Body of a hobby servo, carrying its whole drive. Base z = 0; output axis x = y = 0.

- Cover meets it at z 2.5, lid at z 22.8; 2 mm clamp screws at x ±7.9, y −27.6 and 7.6.
- Must pass an opening 40.5 × 20.5 mm, centred on y −10.
- Motor: 17 mm, y −20, seat z 21.6, pilot 5 × 1.2 mm, M1.6 threads at x ±5.5.
- Its pinion: 3.84 mm, up to z 25. The pinion's wheel: 15.4 mm, y −11, z 23.1 to 24.1.
- Potentiometer: 11 mm square, z 16.4 to 21.4, pilot 4 mm, shaft 3 mm, screw at y −7.8.
- Pins, 1.2 mm: y −11 from z 21.7, y −20 from z 26.1. Gears rest at z 23.5 and 28.75; the second is a bell, 7.6 mm inside.
- Output bearing: 5.5 mm bore, z 24.55 to 27.15, 60 N.
- Board top z 3.4; lead exit z 4.1, +y end.

Greased, −20 to 60 °C, 300,000 yearly.

Everything is located from one deck, so I mould deck, walls and bosses in one piece of glass-filled nylon, cored from below. Walls are 1.1 mm, which leaves the motor 0.4 mm of air on each side. The deck is 1.2 mm thick, and the long walls have 0.5° of draft.

The second pin stands over the motor pinion. A 7 mm hood covers the pinion, open toward its wheel, and carries the pin in a boss on its 1 mm roof. The hood fits inside the 7.6 mm bell.

Each pin socket is 1.3 mm wide with three crush ribs that grip the pin by 0.04 mm. They yield before the 3.4 mm boss can split. The output bearing turns on a hollow boss 5.46 mm across. Its 3.3 mm bore lets the potentiometer shaft pass without touching, and ribs brace its foot.

Four side lips, 2.8 mm tall, guide the lid before it meets the pins.

The part in CadQuery (millimetres):

```python
"""Middle case."""

from math import radians, sqrt, tan

import cadquery as cq

DRAFT = 0.5  # degrees, on all long walls
SHUT_OFF = 5  # degrees, where steel shuts on steel
LEAD_IN, INSIDE_R = 0.3, 0.4
CASE_W = 20
CASE_L = 39.4
CASE_R = 1.2
CASE_Y = -10  # middle of the case
WALL = 1.1
LOW_SEAM = 2.5
DECK_Z = 22.8  # gear deck and upper seam
DECK_T = 1.2
SEAM_EDGE = 0.15
LIP_T, LIP_H, LIP_PLAY = 0.9, 0.9, 0.05
SIDE_LIP_L, SIDE_LIP_PITCH, SIDE_LIP_H = 4.6, 26, 2.8  # they guide the top case before the pins reach it
DECK_RIB_L, DECK_RIB_H = 6.6, 0.9  # from the output axis
KEEPER_L = 4.1  # raised part of each deck rib, under the bearing ring
SCREW_PITCH = (15.8, 35.2)  # case screws
SCREW_CLEAR = 2.2
SCREW_PILOT = 1.6
POST_R = 1.95
CENTRE_Y, MOTOR_Y = -11, -20
PIN_D = 1.2
PIN_PRESS = 0.04
SOCKET_D, SOCKET_RIB_R = 1.3, 0.2  # in the middle case; three crush ribs in it grip the pin and spare the boss
CENTRE_PIN_Z = 21.7
SHORT_PIN_Z = 26.1
PIN_BOSS_D = 3.4
GEAR_GAP = 0.45  # between gears that pass over each other
GEAR1_FACE = 1  # in mesh
GEAR1_Z, GEAR1_RECESS = DECK_Z + 0.3, (PIN_BOSS_D + 0.6, 0.4)  # the centre pin's boss reaches up into gear 1
GEAR2_Z = GEAR1_Z + GEAR1_FACE + GEAR_GAP
BELL_SEAT = 4.2
HOOD_D, HOOD_ROOM_Z, HOOD_Z, HOOD_CUT = 7, 25.3, 26.3, 0.8
RING_Z = GEAR2_Z
RING_BORE = 5.5
RING_H = 2.6
RUN_PLAY = 0.04  # between the output bearing and its hollow boss
SPIGOT_D = RING_BORE - RUN_PLAY
MOTOR_Z = DECK_Z - DECK_T  # underside of the deck, where the motor seats
MOTOR_D = 17
MOTOR_BOSS_D = 5
MOTOR_SCREW = (1.6, 3)
MOTOR_SCREW_PITCH = 11
MOTOR_ROOM_D = MOTOR_D + 0.5
POT_H = 5
POT_GAP = 0.2
POT_PILOT_D = 4
POT_PILOT_H = 1.2
POT_SHAFT_D = 3
POT_EAR_Y, POT_EAR_T, POT_SCREW = -7.8, 1.2, (2, 6)
MOTOR_PLAY, POT_PLAY = 0.01, 0.03  # of their pilots in the deck
POT_REAR_Z = MOTOR_Z - POT_GAP - POT_H
PARTITION_Y, PARTITION_H = -10.8, 8
BOARD_Z = LOW_SEAM + 0.1
BOARD_T = 0.8
BOARD_RIB, BOARD_RIB_Y = (2, 1.2), (-8, 3.8)
NOTCH_W, NOTCH_H = 6, 2.7
SCREW_SPOTS = [(sx * SCREW_PITCH[0] / 2, CASE_Y + sy * SCREW_PITCH[1] / 2) for sx in (-1, 1) for sy in (-1, 1)]
PINS = [  # y, and the floor and mouth of the socket
    (CENTRE_Y, CENTRE_PIN_Z, GEAR1_Z + GEAR1_RECESS[1]),
    (MOTOR_Y, SHORT_PIN_Z, GEAR2_Z + BELL_SEAT)]
END_Y = CASE_Y + CASE_L / 2
SPREAD = (DECK_Z - LOW_SEAM) * tan(radians(DRAFT))  # what the draft adds at the lower seam


def pad(z, width, length, x=0.0, y=0.0, radius=0.0):
    """A rectangle at height z."""
    plan = cq.Workplane("XY", origin=(x, y, z))
    if radius:
        return plan.placeSketch(cq.Sketch().rect(width, length).vertices().fillet(radius))
    return plan.rect(width, length)


def outline(z, inset=0.0):
    """The plan of the case at height z, drawn in by inset."""
    return pad(z, CASE_W - 2 * inset, CASE_L - 2 * inset, y=CASE_Y, radius=max(CASE_R - inset, 0.5))


def disc(z, d, x=0.0, y=0.0):
    """A circle at height z."""
    return cq.Workplane("XY", origin=(x, y, z)).circle(d / 2)


def turned(*points):
    """Half a section (radius, z), revolved about z."""
    return cq.Workplane("XZ").polyline(points).close().revolve(360, (0, 0, 0), (0, 1, 0))


def corner_post(z, x, y, radius):
    """A screw post that fills its corner of the case."""
    out = 3
    return pad(z, 2 * radius + out, 2 * radius + out, x + out / 2 * (1 if x > 0 else -1), y + out / 2 * (1 if y > CASE_Y else -1), radius)


def motor_room():
    """The inside of the middle case, up to the gear deck."""
    depth = MOTOR_Z - LOW_SEAM
    board_top = BOARD_Z + BOARD_T
    room = outline(LOW_SEAM, WALL - SPREAD).extrude(depth, taper=DRAFT).faces(">Z").edges().fillet(INSIDE_R)
    for x, y in SCREW_SPOTS:
        room = room.cut(corner_post(MOTOR_Z, x, y, POST_R + SPREAD).extrude(-depth, taper=DRAFT))
    # Partition, and the boss for the potentiometer's screw
    room = room.cut(pad(MOTOR_Z, CASE_W, WALL, y=PARTITION_Y).extrude(-PARTITION_H, taper=DRAFT))
    boss_l = POT_EAR_Y + POST_R - PARTITION_Y
    room = room.cut(
        pad(MOTOR_Z, 2 * POST_R, boss_l, y=PARTITION_Y + boss_l / 2, radius=0.3).extrude(POT_REAR_Z - MOTOR_Z, taper=DRAFT))
    # The motor hangs free of end wall and partition
    room = room.union(disc(MOTOR_Z, MOTOR_ROOM_D, y=MOTOR_Y).extrude(-depth, taper=-DRAFT))
    # A wedge beside the motor's chamfer backs the centre pin's socket
    wall = MOTOR_Y + MOTOR_ROOM_D / 2
    wedge = (
        pad(MOTOR_Z, PIN_BOSS_D, 1.2, y=wall)
        .workplane(offset=-0.8)
        .center(0, 0.3)
        .rect(PIN_BOSS_D - 0.1, 0.1)
        .loft(ruled=True)
    )
    room = room.cut(wedge)
    # Four ribs that the board lies against
    for y in BOARD_RIB_Y:
        for side in (-1, 1):
            room = room.cut(pad(MOTOR_Z, *BOARD_RIB, side * (CASE_W / 2 - WALL), y).extrude(board_top - MOTOR_Z, taper=DRAFT))
    return room


def pinion_room():
    """The motor's pilot hole, and the room for its pinion under the hood."""
    r = (MOTOR_BOSS_D + MOTOR_PLAY) / 2
    narrow = r - (HOOD_ROOM_Z - DECK_Z) * tan(radians(SHUT_OFF))
    room = turned((0, MOTOR_Z), (r + LEAD_IN, MOTOR_Z), (r, MOTOR_Z + LEAD_IN), (r, DECK_Z), (narrow, HOOD_ROOM_Z), (0, HOOD_ROOM_Z))
    return room.translate((0, MOTOR_Y, 0)), 2 * narrow


hood_room, roof_d = pinion_room()
spigot_top, gear2_seat = RING_Z + RING_H, GEAR2_Z + BELL_SEAT
waist_z = (LOW_SEAM + DECK_Z) / 2

case = (
    outline(LOW_SEAM, -SPREAD)
    .extrude(DECK_Z - LOW_SEAM, taper=DRAFT)
    .faces("<Z or >Z")
    .edges()
    .chamfer(SEAM_EDGE)
    .cut(motor_room())
)
# The cable notch at the lower seam; it narrows upward
case = case.cut(pad(LOW_SEAM, NOTCH_W, 6, y=END_Y).extrude(NOTCH_H, taper=SHUT_OFF))

# Hood over the motor pinion, open toward gear 1, with the boss for the short pin
half_cut = sqrt((HOOD_D / 2) ** 2 - HOOD_CUT ** 2)
hood = (
    cq.Workplane("XY", origin=(0, MOTOR_Y, DECK_Z))
    .moveTo(-half_cut, HOOD_CUT)
    .threePointArc((0, -HOOD_D / 2), (half_cut, HOOD_CUT))
    .close()
    .extrude(HOOD_Z - DECK_Z, taper=1)
)
case = (
    case.union(hood)
    .union(disc(HOOD_ROOM_Z, roof_d, y=MOTOR_Y).extrude(HOOD_Z - HOOD_ROOM_Z, taper=SHUT_OFF))
    .union(disc(HOOD_Z, PIN_BOSS_D, y=MOTOR_Y).extrude(gear2_seat - HOOD_Z, taper=1))
    .cut(hood_room)
)

# Boss for the centre pin, and the sockets that both pins are pressed into
case = case.union(disc(DECK_Z, PIN_BOSS_D, y=CENTRE_Y).extrude(GEAR1_Z + GEAR1_RECESS[1] - DECK_Z, taper=5))
for y, floor, mouth in PINS:
    crush_ribs = (
        cq.Workplane("XY", origin=(0, y, floor))
        .polarArray((PIN_D - PIN_PRESS) / 2 + SOCKET_RIB_R, 90, 360, 3)
        .circle(SOCKET_RIB_R)
        .extrude(mouth - floor)
    )
    case = case.cut(disc(floor, SOCKET_D, y=y).extrude(mouth - floor).cut(crush_ribs))
    case = case.cut(cq.Solid.makeCone(PIN_D / 2 - 0.1, SOCKET_D / 2 + 0.1, LEAD_IN, cq.Vector(0, y, mouth - LEAD_IN)))

# Hollow boss for the output gear; three ribs brace it and keep the bearing ring in its seat
r, bore, pilot = SPIGOT_D / 2, POT_SHAFT_D / 2 + 0.15, (POT_PILOT_D + POT_PLAY) / 2
case = case.union(
    turned((0, DECK_Z), (r + LEAD_IN, DECK_Z), (r + 0.02, DECK_Z + LEAD_IN), (r, RING_Z - 0.2), (r, spigot_top - LEAD_IN),
           (r - LEAD_IN, spigot_top), (0, spigot_top)))
for length, height in ((DECK_RIB_L, DECK_RIB_H), (KEEPER_L, RING_Z - 0.3 - DECK_Z)):
    case = case.union(pad(DECK_Z, 2 * length, LIP_T).extrude(height, taper=1))
    case = case.union(pad(DECK_Z, LIP_T, length, y=length / 2).extrude(height, taper=1))
case = case.cut(
    turned((0, MOTOR_Z), (pilot + LEAD_IN, MOTOR_Z), (pilot, MOTOR_Z + LEAD_IN), (pilot, MOTOR_Z + POT_PILOT_H),
           (bore + 0.06, MOTOR_Z + POT_PILOT_H), (bore, spigot_top), (0, spigot_top)))

# Lips that locate the top case
lip_in = WALL + LIP_PLAY + LIP_T / 2
for way in (-1, 1):
    case = case.union(
        pad(DECK_Z, SCREW_PITCH[0] - 2 * POST_R - 0.6, LIP_T, y=CASE_Y + way * (CASE_L / 2 - lip_in)).extrude(LIP_H, taper=3))
    for side, outer in ((-1, "<X"), (1, ">X")):
        side_lip = (
            pad(DECK_Z, LIP_T, SIDE_LIP_L, side * (CASE_W / 2 - lip_in), CASE_Y + way * SIDE_LIP_PITCH / 2)
            .extrude(SIDE_LIP_H, taper=1)
            .faces(">Z")
            .edges(outer)
            .chamfer(LEAD_IN)
        )
        case = case.union(side_lip)

# Screw holes
for x, y in SCREW_SPOTS:
    for end in (LOW_SEAM, DECK_Z):
        case = case.cut(disc(end, SCREW_CLEAR + SPREAD, x, y).extrude(waist_z - end, taper=DRAFT))
for side in (-1, 1):
    case = case.cut(disc(MOTOR_Z, MOTOR_SCREW[0] + 0.2, side * MOTOR_SCREW_PITCH / 2, MOTOR_Y).extrude(DECK_T))
case = case.cut(disc(POT_REAR_Z, SCREW_PILOT, y=POT_EAR_Y).extrude(POT_SCREW[1] - POT_EAR_T + 0.6, taper=DRAFT))

result = case
```
